This sheet is stacked to make the stator core of a small brushless motor, 7 mm high in all; one sheet of another pattern closes each stack. Measured from the motor's axis, the stack slides over a 6.56 mm tube with a flat 3.08 mm out, which must set its angle, and is bonded there. Twelve magnet poles turn round it on an inner diameter of 16.0 mm at 33,000 rpm, so the field in the iron alternates at 3,300 Hz. There are nine coils, each of 13 turns of 0.355 mm wire, wound in place over a 0.12 mm coating, and each coil's core carries 17.6 µWb. The motor runs hot, and 380,000 of these sheets are needed a year.

At 3,300 Hz eddy currents decide the sheet: 0.35 mm electrical steel, twenty to a stack. The quantity pays for a die, and the die can also do the stacking. It half-shears three 0.9 mm pegs by 0.2 mm, and each peg locks into the next sheet.

The nine teeth are 1.6 mm wide. Over 7 mm of stack that gives 17.6 / (1.6 x 7) = 1.57 T. The ring inside them is 1.0 mm wide. The flux in neighbouring teeth is a third of a cycle apart, so the ring carries at most 17.6 / √3 = 10.2 µWb, at 1.45 T. The pegs sit on three of the teeth's centre lines, with 0.35 mm of steel on each side.

The outside is 15.5 mm, for a 0.25 mm air gap. The shoes thin toward their tips, which leaves slot for copper, and stand 1.3 mm apart so that wire can be wound in through the gap. The bore is 6.6 mm with a flat, loose enough for adhesive. The teeth's corners have a 0.2 mm radius.

The part in FreeCAD (millimetres):

```python
"""Lamination."""

import math

import FreeCAD as App
import Part
from FreeCAD import Vector

STATOR_D = 15.5
STATOR_BORE = 6.6
TEETH = 9
SHEET_T = 0.35
YOKE_D, TOOTH_W, SHOE_AT, SLOT_MOUTH, PUNCH_R = 8.6, 1.6, 6.85, 1.3, 0.2
KEY_FLAT = 0.2  # on the tube and in the stack's bore: it sets the stack's angle on the tube
INTERLOCKS, INTERLOCK_AT, INTERLOCK_D, INTERLOCK_H = 3, 5.4, 0.9, 0.2  # half-sheared pegs that lock each sheet to the next
Z = Vector(0, 0, 1)


def make_teeth():
    half_pitch = math.pi / TEETH
    r, yoke_r, w = STATOR_D / 2, YOKE_D / 2, TOOTH_W / 2
    yoke_x = math.sqrt(yoke_r**2 - w**2)
    # the slot's sides run parallel to the line midway between two teeth
    shoe_y = SHOE_AT * math.tan(half_pitch) - SLOT_MOUTH / 2 / math.cos(half_pitch)
    tip = half_pitch - math.asin(SLOT_MOUTH / 2 / r)
    tip_x, tip_y = r * math.cos(tip), r * math.sin(tip)

    edges = []
    for i in range(TEETH):
        turn = App.Rotation(Z, 360 / TEETH * i)
        next_turn = App.Rotation(Z, 360 / TEETH * ((i + 1) % TEETH))
        points = [
            turn.multVec(Vector(x, y, 0))
            for x, y in [
                (yoke_x, -w),
                (SHOE_AT, -w),
                (SHOE_AT, -shoe_y),
                (tip_x, -tip_y),
                (tip_x, tip_y),
                (SHOE_AT, shoe_y),
                (SHOE_AT, w),
                (yoke_x, w),
            ]
        ]
        for a, b in zip(points[:3], points[1:4]):
            edges.append(Part.LineSegment(a, b).toShape())
        edges.append(Part.Arc(points[3], turn.multVec(Vector(r, 0, 0)), points[4]).toShape())
        for a, b in zip(points[4:7], points[5:8]):
            edges.append(Part.LineSegment(a, b).toShape())
        yoke_mid = Vector(yoke_r * math.cos(half_pitch), yoke_r * math.sin(half_pitch), 0)
        next_start = next_turn.multVec(Vector(yoke_x, -w, 0))
        edges.append(Part.Arc(points[7], turn.multVec(yoke_mid), next_start).toShape())

    teeth = Part.Face(Part.Wire(edges)).extrude(Vector(0, 0, SHEET_T))
    upright = [e for e in teeth.Edges if e.BoundBox.ZLength > SHEET_T / 2]
    return teeth.makeFillet(PUNCH_R, upright)


def make_stator_bore():
    bore = Part.makeCylinder(STATOR_BORE / 2, SHEET_T)
    flat = Part.makeBox(1, STATOR_BORE, SHEET_T, Vector(STATOR_BORE / 2 - KEY_FLAT, -STATOR_BORE / 2, 0))
    return bore.cut(flat)


def interlock_cylinders(z):
    cylinders = []
    for i in range(INTERLOCKS):
        at = App.Rotation(Z, 360 / INTERLOCKS * i).multVec(Vector(INTERLOCK_AT, 0, 0))
        cylinders.append(Part.makeCylinder(INTERLOCK_D / 2, SHEET_T, at + Vector(0, 0, z)))
    return cylinders


def make_end_lamination():
    """The top sheet: holes take the pegs of the sheet below, so that the stack ends flat."""
    sheet = make_teeth().cut(make_stator_bore())
    for hole in interlock_cylinders(0):
        sheet = sheet.cut(hole)
    return sheet


pierced = make_end_lamination()
sheet = pierced.multiFuse(interlock_cylinders(INTERLOCK_H))

result = sheet
Part.show(result)
```
